The footplate of a centrifuge bed is moved by hand along two aluminium bars, one on each side wall, then locked with a pin on each side. Between footplate and bar a sliding piece is wanted that runs without grease and does not rattle. 8 a year.

Datum: bar's centre line; depths from the wall.

- The bar is 40 high and stands 10 out from the wall.
- The footplate's carrier is 230 long. Its face is 0.7 from the wall, and has a pocket 50.2 high and 13.5 deep along its whole length, facing the bar.
- The pocket's floor has M4 threads 50 to either side of the middle.
- A 16 mm lock pin passes through the middle into the bar.
- Travel 300, by hand, at rest. Locked, the subject's push tips each carrier with about 210 N m.

Dry sliding on aluminium asks for a plastic that needs no grease, and acetal comes as strip. It is sold some tenths over size, so I mill it to 50 mm wide and 14 mm deep; then it drops into the 50.2 mm pocket. I saw it to the carrier's 230 mm and mill one groove.

The strip is 14 mm deep, so it stands 0.5 mm out of the pocket and the carrier never rubs the wall. The groove is 10 mm deep and 40.4 mm high. That leaves 0.2 mm at the bar's face and at each edge: free to slide, too little to rattle much.

Tipping presses the bar's edges against the lips. Because of the play, only the last 10 mm or so at each end bear. 210 N m over 220 mm is about 950 N, which on 10 x 9.8 mm is 10 MPa on average and some 20 MPa at the very end. Acetal yields at about 65 MPa, so it carries that.

The 4 mm left behind the groove takes two countersunk M4 screws below the running face, and a 20 mm hole clears the lock pin.

The model, in build123d:

```python
"""Foot glide. Its back is at y = 0."""

from build123d import *

UP = (0, 0, 1)
LEFT = (0, 1, 0)
HIGH = (Align.CENTER, Align.CENTER, Align.MAX)


def both(size):
    return (-size, size)


def grid(xs, ys):
    return [(x, y) for x in xs for y in ys]


def sideways(points, y):
    return [(x, y, z) for x, z in points]


CLEAR = {3: 3.4, 4: 4.5, 5: 5.5, 6: 6.6, 8: 9, 10: 11, 12: 13.5, 16: 17.5, 20: 22}
SUNK_HEAD = 2.24  # ISO 10642, times the thread
FOOT_CHEEK_L = 230
GLIDE, GLIDE_PLAY, GLIDE_SCREWS = (14, 50), 0.2, both(50)  # an acetal channel round the bar (RACK in the names below): depth, height
RACK_H = 40
RACK_T = 10


def facing(points, way):
    return [Plane(Vector(p), z_dir=way).location for p in points]


def drill(points, d, depth, way=UP):
    """Plain holes, from a face that looks that way."""
    with Locations(*facing(points, way)):
        Cylinder(d / 2, depth, align=HIGH, mode=Mode.SUBTRACT)


def countersink(points, d, depth, way=UP, hole=None):
    drill(points, hole or CLEAR[d], depth, way)
    with Locations(*facing(points, way)):
        Cone(d / 2, d * SUNK_HEAD / 2, d * (SUNK_HEAD - 1) / 2, align=HIGH, mode=Mode.SUBTRACT)


depth, height = GLIDE
with BuildPart() as glide:
    with BuildSketch(Plane.YZ):
        Rectangle(depth, height, align=(Align.MIN, Align.CENTER))
        with Locations((depth - RACK_T, 0)):
            Rectangle(RACK_T, RACK_H + 2 * GLIDE_PLAY, align=(Align.MIN, Align.CENTER), mode=Mode.SUBTRACT)
    extrude(amount=FOOT_CHEEK_L / 2, both=True)
    drill([(0, depth - RACK_T, 0)], 20, depth, LEFT)
    countersink(sideways(grid(GLIDE_SCREWS, (0,)), depth - RACK_T), 4, depth, LEFT)

result = glide.part
```
